A camera head on a rover's mast turns on a spindle, and this part carries the spindle's two bearings. Heights count from the platform's top, which has a 60 mm seat 2 mm deep and four M4 screws from below on a 50 mm circle, at the front, rear, left and right. The lower bearing, 20 x 32 x 7, lies at 4 to 11 mm; the upper, 25 x 37 x 7, at 31 to 38 mm and carries the weight. The spindle is 23 mm thick between them and spreads into a turning table at 40 mm. A 5 mm pin hangs from the table at 24.5 mm radius, down to 34 mm; it stands at the rear when the head looks ahead, and must be stopped just past 160 degrees each way. A set screw in the spindle, 18 mm up on the right, must be reachable with a key but shut against dust. The head puts 10 N m of tilting and up to 4.8 N m of turning on the part. Two are made a year.

Two bearing seats on one axis call for a lathe, so the housing is a turned 6061-T6 cylinder, just under 60 mm across and 40 mm high, black anodised. Both seats are held within 0.03 mm of each other.

The upper outer ring rests on a shoulder and takes the head's weight. The lower one has 0.1 mm of play to its shoulder, so the two bearings cannot jam each other. Their middles are 27 mm apart: 10 N m gives 370 N on each.

The pin runs in an arc slot milled in the top face, 6 mm wide and 4.5 mm deep. It spans 163 degrees each way, and the pin's play brings the stop to 164. At 4.8 N m the pin pushes with 196 N. The slot leaves 3 mm of wall to the upper bearing and 2.5 mm outside.

A tapped M6 hole at 18 mm lets the key reach the set screw; a screw plug then shuts it. Four M4 threads in the foot take the platform's screws.

The part in build123d (millimetres):

```python
"""Pan housing, drawn from the platform's top; +x is the rear and +y the right."""

import math
from dataclasses import dataclass
from build123d import *

PITCH = {2.5: 0.45, 3: 0.5, 4: 0.7, 5: 0.8, 6: 1, 8: 1.25}
B6805 = (25, 37, 7)
B6804 = (20, 32, 7)
END_PLAY = 0.1
STOP_SLOT = 6
FIT = 0.03
EDGE = 0.5  # lead-in chamfers
UP, DOWN = (0, 0, 1), (0, 0, -1)
PAN_D, PAN_H, PAN_RECESS, PAN_PCD, PAN_WAIST, PAN_SHOULDER, PAN_LOW = 60, 38, 2, 50, 29, (33, 2), 4
PAN_STOP_R, PAN_STOP_ARC, PAN_STOP_DEEP = 24.5, 163, 4.5
PAN_SET_Z = 18


@dataclass
class Holes:
    """Like holes: their mouths, the way into the metal, and their sizes."""
    at: list
    way: tuple
    d: float
    depth: float
    kind: str = "drilled"  # or tapped, reamed, bored
    through: bool = False
    thread: float = 0  # tapped length
    pitch: float = 0
    counterbore: tuple = None  # diameter, depth
    sink: float = 0  # diameter of the 90 degree mouth


def tapped(at, way, m, length, through=False, pitch=None):
    pitch = pitch or PITCH[m]
    return Holes(at, way, m, length if through else length + 3 * pitch, "tapped", through, length, pitch)


def on_circle(pcd, count, z, start=0):
    turns = [math.radians(start + 360 * k / count) for k in range(count)]
    return [(pcd / 2 * math.cos(a), pcd / 2 * math.sin(a), z) for a in turns]


def half_section(points):
    """A face for revolving about z, from (radius, z) corners."""
    return Face(Wire.make_polygon([(r, 0, z) for r, z in points]))


def stepped(steps, bore=False, edge=EDGE):
    """The (radius, z) corners of a run of (diameter, from, to) steps, with a chamfer on every proud corner."""
    way, corners = -1 if bore else 1, []
    for k, (d, low, high) in enumerate(steps):
        for z, neighbour, along in ((low, k - 1, 1), (high, k + 1, -1)):
            proud = not 0 <= neighbour < len(steps) or way * (d - steps[neighbour][0]) > 2 * edge
            corners += [(d / 2 - way * edge, z), (d / 2, z + along * edge)][::along] if proud and edge else [(d / 2, z)]
    return corners


def turned(outside, inside=(), edge=EDGE):
    skin = stepped(outside, edge=edge)
    core = stepped(inside, True, edge) if inside else [(0, skin[0][1]), (0, skin[-1][1])]
    return half_section(skin + core[::-1])


def drill(*sets):
    """Cuts sets of holes into the part that is being built. Threads are plain, at their major diameter."""
    for holes in sets:
        r, lift = holes.d / 2, 0.5
        core = r - holes.pitch / 2
        mouth = max(holes.sink / 2, holes.counterbore[0] / 2 if holes.counterbore else r)
        corners = [(0, lift), (mouth, lift)]
        if holes.counterbore:
            corners += [(mouth, -holes.counterbore[1]), (r, -holes.counterbore[1])]
        elif holes.sink:
            corners += [(mouth, 0), (r, r - mouth)]
        if holes.through or holes.kind == "bored":
            corners += [(r, -holes.depth - lift * holes.through), (0, -holes.depth - lift * holes.through)]
        else:
            corners += [(r, -holes.thread), (core, -holes.thread)] if holes.thread else []
            corners += [(core, -holes.depth), (0, -holes.depth - core * math.tan(math.radians(20)))]
        with Locations(*[Plane(p, z_dir=-Vector(holes.way)).location for p in holes.at]):
            add(Solid.revolve(half_section(corners), 360, Axis.Z), mode=Mode.SUBTRACT)


def stop_slot(r, start, end):
    """The way of a stop pin, between two angles."""
    with BuildSketch() as way:
        SlotArc(CenterArc((0, 0), r, start, end - start), STOP_SLOT)
    return way.sketch


def radial(turn, r, z):
    """A mouth on a round skin, and the way in."""
    c, s = math.cos(math.radians(turn)), math.sin(math.radians(turn))
    return [(r * c, r * s, height) for height in z], (-c, -s, 0)


PAN_STEPS = [(PAN_D - FIT, -PAN_RECESS, PAN_H)]
PAN_LOW_TOP, PAN_HIGH = PAN_LOW + B6804[2], PAN_H - B6805[2]  # where the two bearings end toward each other
PAN_BORE = [(B6804[1], -PAN_RECESS, PAN_LOW_TOP + END_PLAY), (PAN_WAIST, PAN_LOW_TOP + END_PLAY, PAN_HIGH - PAN_SHOULDER[1]),
            (PAN_SHOULDER[0], PAN_HIGH - PAN_SHOULDER[1], PAN_HIGH), (B6805[1], PAN_HIGH, PAN_H)]
PAN_HOLES = tapped(on_circle(PAN_PCD, 4, -PAN_RECESS), UP, 4, 9.5)
PAN_ACCESS = tapped(*radial(90, PAN_D / 2, [PAN_SET_Z]), 6, (PAN_D - PAN_WAIST) / 2 + 0.5, True)  # plugged; for the set screw's key

with BuildPart() as housing:
    revolve(turned(PAN_STEPS, PAN_BORE), Axis.Z)
    with BuildSketch(Plane.XY.offset(PAN_H)):
        add(stop_slot(PAN_STOP_R, -PAN_STOP_ARC, PAN_STOP_ARC))
    extrude(amount=PAN_STOP_DEEP, dir=DOWN, mode=Mode.SUBTRACT)
    drill(PAN_HOLES, PAN_ACCESS)

result = housing.part
```
